We need the dark face of a helmet-shaped cat toy. It closes a round opening in the front of a ball of 30 mm radius and holds the toy's red eye.

From the ball's centre, forwards:
- The opening is 44.4 across. Its ledge faces forward at 19.2, with a bore of 41.0.
- Four notches through the ledge, on the diagonals, reach out to radius 21.4.
- Behind each notch is a rib with its rear face at 12.0 and its inner edge at radius 21.4.
- The eye is glued in from behind: 5.4 across in front, with a flange of 7.6 whose front face lies at 27.6.

The toy is 80 g and hits furniture head on at 0.9 m/s. The shell is already closed when this part goes on, from the front. Cats will claw at it. Yearly need: 200,000.

A head-on hit brings 0.08 × 0.9² / 2 = 0.03 J. I don't want that in the fastenings, so the rim seats on the ledge all round, but for 4 mm outside each fastening, and the fastenings only hold the part in.

Those are four snap hooks on the diagonals, 3.4 mm wide and about 1 thick. They pass the notches and catch at 11.8, with 0.2 of play behind the ribs. Each barb bends in 0.65 over a length of 7.7: 1.5 × 1.05 × 0.65 / 7.7² = 1.7 % strain, which ABS stands for a single fitting if the hook's root is rounded. The outer root is the one that counts: bending in stretches the hook's outer face, and a sharp corner under the rim would about double the strain there, to some 3.4 %, so a hook could crack as it goes in. The rim's underside is therefore cut back by 0.5 outside each hook, 4 wide and out to the edge, where the barbs' slides shape it, and the corner is rounded to 0.4. That leaves about 1.3 × 1.7 = 2.2 %, which ABS stands once. The round stays clear of the ledge, and the rim still seats everywhere else.

The dome carries on the 30 radius with a 1.3 wall. Its edge is 44.2 across, 0.1 clear of the opening all round. A flat pad inside, at 27.6, seats the eye's flange round a 5.5 hole.

Black ABS from a mirror-polished mould needs no paint. Slides free the barbs, and the gate is on a hook's tip, where its mark touches nothing.

The model, in CadQuery:

```python
"""Visor. A cap of the ball about Z. It snaps into the closed shell from the front, and its rim hands a bump to the ledge all round, save outside the hooks."""

from math import degrees, radians, sqrt, tan
import cadquery as cq

RIB_DRAFT = 0.6
ROOT_R = 0.3  # inside corners of bosses and walls
SHELL_R = 30.0
WALL = 1.3
LEAD_IN = 0.3
FIT = 0.1  # gap between mouldings that locate each other
VISOR_R = 22.1
VISOR_SEAT_Y = 19.2
VISOR_HOOKS, VISOR_HOOK_W, VISOR_HOOK_R, VISOR_CATCH_Y, VISOR_BARB = 4, 3.4, 21.3, 11.8, 0.75  # on the diagonals
RELIEF_W, RELIEF_H, RELIEF_R = 4.0, 0.5, 0.4  # in the rim outside each hook, with a round at the hook's stretched root
LENS_D = 5.4
LENS_SEAT_Y = 27.6
LENS_FLANGE_D = 7.6
HOOK_T = 0.95
BARB = 0.5
BARB_L = 1.3


def slope(length, angle):
    return abs(length) * tan(radians(angle))


def leg(long_side, other):
    return sqrt(long_side**2 - other**2)


def rib(at, width, height, root, tip):
    """A rib along Z: width by height at its tip, and thicker by its draft at its root."""
    grow = 2 * slope(root - tip, RIB_DRAFT)
    return (
        cq.Workplane("XY", origin=(*at, tip))
        .rect(width, height)
        .workplane(offset=root - tip)
        .rect(width + grow, height + grow)
        .loft(ruled=True, combine=True)
    )


def hook_ring(count, first, width, radius, root, catch, barb):
    """Snap hooks that hang from z = root with their backs on a circle, each with a square barb under z = catch."""
    tip = catch - BARB_L * barb / BARB
    inside = radius - HOOK_T - slope(root - tip, RIB_DRAFT)
    blade = rib((radius, 0), radius, width, root, tip)
    blades = cq.Workplane("XY")
    for k in range(count):
        blades = blades.add(blade.rotate((0, 0, 0), (0, 0, 1), first + 360 * k / count))
    ring = (
        cq.Workplane("XZ")
        .polyline([
            (inside - ROOT_R, root), (radius, root), (radius, catch), (radius + barb, catch), (radius + barb, catch - LEAD_IN),
            (radius - LEAD_IN, tip), (radius - HOOK_T, tip), (inside, root - ROOT_R),
        ])
        .close()
        .revolve(360, (0, 0), (0, 1))
    )
    return ring.intersect(blades.combine())


inside, seat_r = SHELL_R - WALL, LENS_FLANGE_D / 2 + 0.5
bore = VISOR_HOOK_R - HOOK_T - 2 * ROOT_R
lens_r = (LENS_D + FIT) / 2
hooks = hook_ring(VISOR_HOOKS, 45, VISOR_HOOK_W, VISOR_HOOK_R, VISOR_SEAT_Y, VISOR_CATCH_Y, VISOR_BARB)
span = degrees(RELIEF_W / VISOR_HOOK_R)  # in degrees
relief = (
    cq.Workplane("XZ")
    .moveTo(VISOR_HOOK_R, VISOR_SEAT_Y - FIT)
    .lineTo(VISOR_R + FIT, VISOR_SEAT_Y - FIT)
    .lineTo(VISOR_R + FIT, VISOR_SEAT_Y + RELIEF_H)
    .lineTo(VISOR_HOOK_R + RELIEF_R, VISOR_SEAT_Y + RELIEF_H)
    .radiusArc((VISOR_HOOK_R, VISOR_SEAT_Y + RELIEF_H - RELIEF_R), -RELIEF_R)
    .close()
    .revolve(span, (0, 0), (0, 1))
)

visor = (
    cq.Workplane("XZ")
    .moveTo(lens_r, leg(SHELL_R, lens_r))
    .radiusArc((VISOR_R, leg(SHELL_R, VISOR_R)), SHELL_R)
    .lineTo(VISOR_R, VISOR_SEAT_Y)
    .lineTo(bore, VISOR_SEAT_Y)
    .lineTo(bore - FIT, leg(inside, bore - FIT))
    .radiusArc((seat_r, leg(inside, seat_r)), -inside)
    .lineTo(seat_r - FIT, LENS_SEAT_Y)
    .lineTo(lens_r + LEAD_IN, LENS_SEAT_Y)
    .lineTo(lens_r, LENS_SEAT_Y + LEAD_IN)
    .close()
    .revolve(360, (0, 0), (0, 1))
)
for k in range(VISOR_HOOKS):
    visor = visor.cut(relief.rotate((0, 0, 0), (0, 0, 1), 45 + 360 * k / VISOR_HOOKS - span / 2))

result = visor.union(hooks)
```
